A robot hand feels touch on its palm through 32 magnetometers on a 19.6 mm grid. We need the soft outer layer that they read, 20 a year, with no mould to make it in. It is bonded to a flat plastic tray about 126 long and 121 wide, whose sides each step in by 1.5 at 67 from the wrist, and whose front edge has two lobes under the fingers and a notch between them back to 105.5 from the wrist. The chips lie 2.4 mm behind the tray's outer face. The palm gets set down on tables with up to 50 N and handles toys, so this layer wears and will be replaced.

Magnetometers need a magnetic field that moves when the surface is pressed. I use silicone filled with its own weight of NdFeB powder, cast as flat sheet and magnetised through its thickness. Without a mould the outline has to be cut, and a knife does that cleanly in soft sheet.

The skin is 2 thick and flat, which keeps the magnetic layer close to chips that already sit 2.4 behind it. Its outline follows the tray, lobes and notch included, so that the face is covered, all but a corner of 2 x 1.5 at the step in each side and a tip of 0.4 at each outer corner of the wrist end, and no plastic edge meets the table first. At the steps the skin is cut on a slant with small radii, which leave no sharp corner there to start peeling. The two outer corners at the wrist end are rounded to 1 as well, because square ones could start to peel. A line 0.4 wide and 0.3 deep is scored down the middle of the outer face.

The part in build123d (millimetres):

```python
"""Palm skin. x runs from the wrist to the fingers; the outer face lies on z = 0, and the tray is bonded on at z = 2."""

from build123d import *

SKIN_T = 2
CORE_HALF = 59
CORE_FRONT = 105.5
COVER_HALF = 60.5
OUTER_HEEL = [(0, 37.5, 1), (4, 37.5, 1.5), (4, 49, 8.5), (31.7, COVER_HALF, 71.5)]
PALM_SEAM = (0.4, 0.3)  # width and depth of the line down the middle of the skin
PALM_LOBE = [(121.5, CORE_HALF, 8), (128, 43, 22), (121, 24, 16), (CORE_FRONT, 16.5, 5)]
SKIRT_END = 67
UP = (Align.CENTER, Align.CENTER, Align.MIN)


def rounded(corners):
    """A sketch through (x, y, corner radius) points."""
    with BuildSketch() as sketch:
        Polygon(*[corner[:2] for corner in corners], align=None)
        for x, y, radius in corners:
            if radius:
                fillet(sketch.vertices().sort_by_distance((x, y, 0))[0], radius)
    return sketch.sketch


def symmetric(half):
    """The same, mirrored about the x axis."""
    return rounded([*[(x, -y, radius) for x, y, radius in half], *half[::-1]])


with BuildPart() as skin:
    extrude(symmetric(OUTER_HEEL + [(SKIRT_END - 2, COVER_HALF, 1), (SKIRT_END, CORE_HALF, 1)] + PALM_LOBE), SKIN_T)
    Box(2 * CORE_FRONT, *PALM_SEAM, align=UP, mode=Mode.SUBTRACT)

result = skin.part
```
